Cables run along the inside of a cart's 3 mm steel side plate and have to be held in order, away from moving parts. Design the holder; each cart takes five, so 750 a year.

Two M5 screws, 59 apart, go through the holder into nuts behind the plate. Measured from the first screw towards the second, the cable centres are:

- 13: a signal cable of 8 mm, or up to five leads of 4.5 mm
- 28: motor cable, 9 mm
- 39: negative cable, 6 mm
- 49: positive cable, 6 mm

The single cables lie 6 from the plate. They already have their plugs and lugs on when they are laid in. The cart shakes, and its hull is damp. Keep within 30 of the plate.

Cables with plugs on can't be threaded through holes, so the holder is a comb. Its notches open towards the side plate, and the plate itself closes them once the two screws are in.

It is laser-cut from 12 mm acetal plate, which needs no mould, doesn't rust and is gentle on insulation. The notches for single cables are 0.6 wider than the cable and round at the bottom. The signal notch is 13 wide and 11.5 deep, enough for five leads in a bundle.

At 15 high, the comb keeps 3.5 of material behind its deepest notch, and the ribs between notches are at least 2.9. The 12 thickness is there for the screws: their 5.5 holes are drilled across the plate and keep 3.2 on each side. With 7 beyond each screw the comb is 73 long.

The model, in build123d:

```python
"""Cable comb. x is the height above the floor of a comb that stands upright, with the first screw at x = 175; the notches open towards the side plate at y = 0."""

from build123d import *

Y = Vector(0, 1, 0)
Z = Vector(0, 0, 1)
CUT = Mode.SUBTRACT
SHEET = 3
CLEAR = {3: 3.4, 4: 4.5, 5: 5.5, 6: 6.6, 8: 9, 10: 11, 12: 13}  # ISO 273 clearance holes
HULL_X = 200
WALL_X = HULL_X - SHEET
LANE_X, LANES = WALL_X - 6, dict(plus=224, minus=214, motor=203, signal=188)  # heights of the cables along the wall
CABLE_D = dict(plus=6, minus=6, motor=9, signal=8)
COMB_T = 12
COMB_H = 15
COMB_SCREW_Z = (175, 234)
COMB_END = 7


def at(origin, z=Z, x=None):
    """A place, by its origin and the ways in which the piece's z and x point."""
    return Location(Plane(origin, x_dir=x, z_dir=z))


with BuildPart() as comb:
    with BuildSketch() as outline:
        with Locations((COMB_SCREW_Z[0] - COMB_END, 0)):
            Rectangle(COMB_SCREW_Z[1] - COMB_SCREW_Z[0] + 2 * COMB_END, COMB_H, align=(Align.MIN, Align.MIN))
        for name, z in LANES.items():
            with Locations((z, 0)):
                if name == "signal":  # takes the signal cable, or five leads
                    RectangleRounded(13, 23, 2, mode=CUT)
                else:
                    SlotCenterToCenter(2 * (WALL_X - LANE_X), CABLE_D[name] + 0.6, rotation=90, mode=CUT)
    extrude(amount=COMB_T / 2, both=True)
    with Locations(*[at((z, 0, 0), Y) for z in COMB_SCREW_Z]):
        Hole(CLEAR[5] / 2)

result = comb.part
```
